One winding for one pole of a stepping motor, eight to a motor and 160,000 a year. Four in series make a phase, which carries 6 A and should measure 0.35 ohm.

The pole is already insulated. Over its insulation it is 11.9 mm wide at the ends, 12.4 at mid-length, and 59 long. Between the insulation's walls the winding has 4 mm of radial room at the narrowest place, centred 32.35 mm from the motor's axis. The next pole stands at 45 degrees with the same winding, and a needle that needs a 2.8 mm way must still pass between the two.

Both ends finish on 1 mm terminal pins at the rear, 27 mm from the axis and 7 mm to either side of the pole's centre line. A groove for the start lies 1 mm off that line. The motor may stand at full current for hours.

Resistance and room settle this winding together. Enamelled copper of 0.9 mm, laid by a needle along a fixed path, fits four turns side by side: 3 x 0.96 + 0.9 = 3.8 mm in the 4 mm available. Five layers make 20 turns. At 158 mm a turn, four coils are 12.6 m long and have 0.0172 x 12.6 / 0.636 = 0.34 ohm.

Five layers leave about 3.2 mm to the next coil, so the needle passes. A sixth would leave about 1.5.

The first layer runs 6.7 mm from the pole's centre line, just clear of the insulation at its widest. Each turn crosses over to the next on the same side, at 14 degrees, so the other three sides lie straight and close. The start comes in through the groove, level with the first layer. Each end is wrapped round its terminal, ready for solder.

The part in CadQuery (millimetres):

```python
"""Coil."""

import math
import cadquery as cq

SHEET = 0.5
STATOR_SHEETS = 112
STACK = STATOR_SHEETS * SHEET
SHOE_BACK = 28.9
YOKE_FLAT = 35.8
SADDLE = 1.5
START_OFFSET = 1
WIRE_D, WIRE_PITCH, LANES, LAYERS = 0.9, 0.96, 4, 5  # the turns lie enamel to enamel
FIRST_LAYER, FIRST_BEND, TAIL_BEND, FINISH_BEND, CROSS_ANGLE, CROSS_BEND = 6.7, 1.5, 1, 4, 14, 4
CROSSOVER = WIRE_PITCH / math.tan(math.radians(CROSS_ANGLE))
FIRST_LANE = (SHOE_BACK + YOKE_FLAT - (LANES - 1) * WIRE_PITCH) / 2
TERMINAL_D = 1
TERMINAL_RADIAL, TERMINAL_SIDE = 27, 7
COIL_START, COIL_FINISH = (TERMINAL_RADIAL, -TERMINAL_SIDE), (TERMINAL_RADIAL, TERMINAL_SIDE)


def coil_route():
    """Corners of the wire's centre line, and the bend radius at each. The pole lies along x; z = 0 is the front of the stack.

    Each turn crosses over to the next along one side, a layer at a time. Each end is wrapped twice round its terminal, and drawn
    as a hook
    """
    turns = [(FIRST_LANE + lane * WIRE_PITCH, layer) for layer in range(LAYERS) for lane in range(LANES)[::(-1) ** layer]]
    side = [FIRST_LAYER + layer * WIRE_PITCH for layer in range(LAYERS + 1)]
    over = [SADDLE + (layer + 0.5) * WIRE_PITCH for layer in range(LAYERS + 1)]
    bend = [*(FIRST_BEND + layer * WIRE_PITCH for layer in range(LAYERS)), FINISH_BEND]
    last_lane, top, wrap, reach = turns[-1][0], STACK + over[-1], (TERMINAL_D + WIRE_D) / 2, (TERMINAL_D + WIRE_PITCH) / 2

    def hook(terminal, *corners):
        return [((terminal[0] + u * reach, terminal[1] + v * reach, top), wrap) for u, v in corners]

    route = hook(COIL_START, (0, 1), (-1, 1), (-1, -1), (1, -1))
    route += [((x, START_OFFSET, z), TAIL_BEND)
              for x, z in ((TERMINAL_RADIAL + reach, top), (TERMINAL_RADIAL + reach, STACK + over[0]), (FIRST_LANE, STACK + over[0]))]
    for (x, layer), (next_x, next_layer) in zip(turns, [*turns[1:], (last_lane, LAYERS)]):
        cross = STACK / 2 + CROSSOVER * (LAYERS - 1 - layer - next_layer)
        route += [((x, y * side[layer], z), bend[layer]) for y, z in ((-1, STACK + over[layer]), (-1, -over[layer]), (1, -over[layer]))]
        route += [((x, side[layer], cross), CROSS_BEND), ((next_x, side[next_layer], cross + CROSSOVER), CROSS_BEND),
                  ((next_x, side[next_layer], STACK + over[next_layer]), bend[next_layer])]
    route += [((last_lane, TERMINAL_SIDE - reach, top), TAIL_BEND), *hook(COIL_FINISH, (-1, -1), (-1, 1), (1, 1), (1, 0))]
    corners, radii = zip(*route)
    return corners, radii[1:-1]


def bent_wire(corners, radii):
    """Straight runs between the corners, joined by an arc at each bend."""
    points = [cq.Vector(*corner) for corner in corners]
    edges, start = [], points[0]
    for before, corner, after, radius in zip(points, points[1:], points[2:], radii):
        inward, onward = (corner - before).normalized(), (after - corner).normalized()
        setback = radius * math.tan(inward.getAngle(onward) / 2)
        arc_start, arc_end = corner - inward * setback, corner + onward * setback
        edges += [cq.Edge.makeLine(start, arc_start), cq.Edge.makeTangentArc(arc_start, inward, arc_end)]
        start = arc_end
    edges.append(cq.Edge.makeLine(start, points[-1]))
    return cq.Wire.assembleEdges(edges)


corners, radii = coil_route()
path = bent_wire(corners, radii)

result = cq.Workplane("ZY", origin=corners[0]).circle(WIRE_D / 2).sweep(path, transition="transformed")
```
